A drag chain feeds a travelling carriage from a trough in the floor track. On one side of its fixed end the chain lies on its own lower run. On the other side there is no lower run, and the upper run needs something else to glide on at the same height. Two of these pieces, one along each wall, provide it.

- Trough: 136 mm between its walls, 6,000 mm long in this section.
- Chain: 130 mm wide, 46 mm high, with side links 9 mm thick.
- The gliding face lies 46 mm above the trough's floor.
- The chain may wander until it touches either wall.
- Chain and cables weigh about 5 kg/m and move at 8 m/min.
- 200 pieces a year.

Five kilograms a metre over two bars is about 25 N/m each, so strength doesn't matter. What matters is a straight, smooth face that the side links can't fall off.

Bright flat bar of S235, 25 x 8 mm, gives that with a saw cut at 6,000 mm. It lies flat with one edge against the wall and is welded there, since its underside is 38 mm above the trough's floor. The weld runs along the underside: a bead on top would lift a chain that touches the wall.

With the chain in the middle, each bar reaches 22 mm under its edge. With the chain against one wall, 19 mm remain at the other, still twice the 9 mm of a side link. The 86 mm between the bars stay open. The bar needs no holes.

The model, in CadQuery:

```python
"""Glide bar. z = 0 is its gliding face, 46 above the trough's floor; x = 0 is one end."""

import cadquery as cq

SECTION_L = 6000
GLIDE_BAR = (25, 8)  # they carry the upper run beyond the fixed end

length = SECTION_L

bar = cq.Workplane("XY").rect(length, GLIDE_BAR[0]).extrude(-GLIDE_BAR[1]).translate((length / 2, 0, 0))

result = bar
```
